- Two per drone, one inside each pod wall. Each takes two M3 screws that come from outside, and spreads their pull over a nylon block.
- Datum: main spar axis; x aft, z up.
- Block: flat face from x = -32 to 90 and z = -22 to 22.
- Screws at (-25, -1) and (56, -1); their ends reach 3 mm past the block's face.
- Carbon spars pass at (0, 0), 32 mm, and at (75, -4), 14 mm. Moisture gets in.
- A nylon cable bush of 21 mm stands out of the block by 4 mm at (35, -1).
- The joint carries 240 N vertically and 75 N m of pitching.
- 300 a year; the same piece should serve both sides.

A flat plate without a front or back fits either wall, so one drawing covers all 300. Its thickness follows from the screws: they reach 3 mm past the block, and 3 mm of 7075-T6 holds six turns of M3 thread, where softer sheet would strip sooner.

The outline covers the block's whole face, 122 x 44 mm with 8 mm corners, so the screws' pull doesn't dent the nylon. Above and below the main spar 5.8 mm of metal remains.

The spar holes are 0.3 mm larger than the tubes, and the bush's hole is 21.6 mm. Bare aluminium corrodes beside damp carbon, so the plate is anodised all over. The laser cuts outline and large holes; the two threads are drilled and tapped in a jig.

CAD program (build123d, mm):

```python
"""Saddle plate, drawn lying flat: x is aft, y is the brief's z (up), and z runs through the thickness. Its origin is the main spar's axis."""

from build123d import *

BOND = 0.3  # play of a bonded or sliding seat in printed and cut pieces, on the diameter
REAR_LEAD_X = 535
LEAD_Z = 315
SPAR_X = 500
SPAR_Z = 316
SPAR_D = 32
REAR_X = 575
REAR_Z = 312
REAR_D = 14
SADDLE_X = (468, 590)
SADDLE_Z = (294, 338)
SADDLE_THICK = 3
SADDLE_SCREW_X = (475, 556)
SADDLE_BUSH_D = 21

with BuildPart() as plate:
    with BuildSketch():
        with Locations((sum(SADDLE_X) / 2 - SPAR_X, sum(SADDLE_Z) / 2 - SPAR_Z)):
            RectangleRounded(SADDLE_X[1] - SADDLE_X[0], SADDLE_Z[1] - SADDLE_Z[0], 8)
        for x, z, d in ((SPAR_X, SPAR_Z, SPAR_D + BOND), (REAR_X, REAR_Z, REAR_D + BOND), (REAR_LEAD_X, LEAD_Z, SADDLE_BUSH_D + 2 * BOND), *((x, LEAD_Z, 3) for x in SADDLE_SCREW_X)):
            with Locations((x - SPAR_X, z - SPAR_Z)):
                Circle(d / 2, mode=Mode.SUBTRACT)
    extrude(amount=SADDLE_THICK)

result = plate.part
```
